- Keep fingers out of a rack and pinion beside a moving vertical ram. The gap is open at both ends of the housing, so each end gets one.
- Datum: the ram's axis, seen from above; x toward the housing's side plate, y toward its back.
- Ram: reaches x = 30.5 and y = 30. Small ribs on its side reach x = 33, the rear one from y = 10 to 14.
- Rack: behind the ram, from y = 38 to 62, with tooth tips at x = 16. The rib that carries it ends at x = 10. The pinion lies 50 mm inside the housing's nearer end.
- Rail on the ram's side: to x = 47.5, y = 10.
- A grease nipple at x = 53.5 reaches y = 4 and must stay accessible.
- Side plate: x = 57 to 75 behind y = 31.5, with M4 threads at x = 67.5, y = 41 and 58. The housing's back wall starts at y = 68.
- Gaps to moving parts: 2 to 3 mm.
- Load: a 100 N push at the free edge. 200 a year.

The gap is an odd shape with moving parts on two sides, so the guard is a flat plate whose edge follows them. Laser cutting makes the steps at no extra cost. S235 is zinc plated, as paint would eat into gaps this small.

The edge keeps 3 mm from the rack's teeth and 2 mm from the ram's back, its ribs and the rail. Two gaps are wider than the 3 mm asked: 4.5 mm beside the ram, behind its rib, and 8 mm between the ram's back and the rack. Fingers can't reach the pinion through them: ISO 13857 asks for 20 mm of depth behind a slot of up to 8 mm, and the pinion lies 50 mm inside. But a fingertip fits into the 8 mm, beside the moving teeth, so the outline must change before any are cut. From y = 16 to 32 the edge beside the ram moves from x = 35 to 32.5, which leaves 2 mm. A tongue from y = 32 to 36 reaches in to x = 13, which leaves 2 mm to the ram's back and to the rack, and 3 mm to the rack's rib. The corners then need a radius of 1 mm to fit. The edge steps back to y = 6 beside the nipple, which stays open for the grease gun. The outline runs from x = 19 to the side plate's outer face at 75, and ends 1 mm before the back wall.

Two M4 screws hold it at one side only, so it sticks out 38 mm from the side plate. With 100 N on the free edge, a 4 mm plate 61 mm wide at the root sees 3,800 / 163 = 23 MPa and hardly moves toward the teeth. With the tongue it sticks out 44 mm and sees 4,400 / 163 = 27 MPa; the tongue itself, 4 mm wide and 6 mm long, sees 600 / 10.7 = 56 MPa, which S235 bears easily.

Corners have a 2 mm radius. The same plate fits top and bottom.

The model, in FreeCAD:

```python
"""Z pinion guard. Closes the gap between the ram and the side plate, at the top and at the bottom.

x = 0 is the line of the screws, 67.5 from the ram's axis; y is measured from the ram's axis, and z from the guard's underside.
"""

import FreeCAD as App
import Part
from FreeCAD import Vector

CLEAR = {4: 4.5, 5: 5.5, 6: 6.6, 8: 9, 16: 17.5}
BLOCK_H = 30
RAM = 60
SIDE_T = 15
SIDE_X = RAM / 2 + BLOCK_H  # the side plates' inner faces
SIDE_MID, SIDE_OUT = SIDE_X + SIDE_T / 2, SIDE_X + SIDE_T
LID_T, LID_R, LID_SCREW_Y = 4, 2, (41, 58)  # over and under the Z pinion
LID_OUTLINE = [(x - SIDE_MID, y) for x, y in ((19, 32), (35, 32), (35, 12), (50, 12), (50, 6), (SIDE_OUT, 6), (SIDE_OUT, 67), (19, 67))]  # round rack, ram, rail and nipple

LID_HOLES = [(0, y) for y in LID_SCREW_Y]

points = [Vector(x, y, 0) for x, y in LID_OUTLINE]
lid = Part.Face(Part.makePolygon(points + points[:1])).extrude(Vector(0, 0, LID_T))
lid = lid.makeFillet(LID_R, [e for e in lid.Edges if e.BoundBox.ZLength > LID_T / 2])
for x, y in LID_HOLES:
    lid = lid.cut(Part.makeCylinder(CLEAR[4] / 2, LID_T, Vector(x, y, 0)))

result = lid
Part.show(result)
```
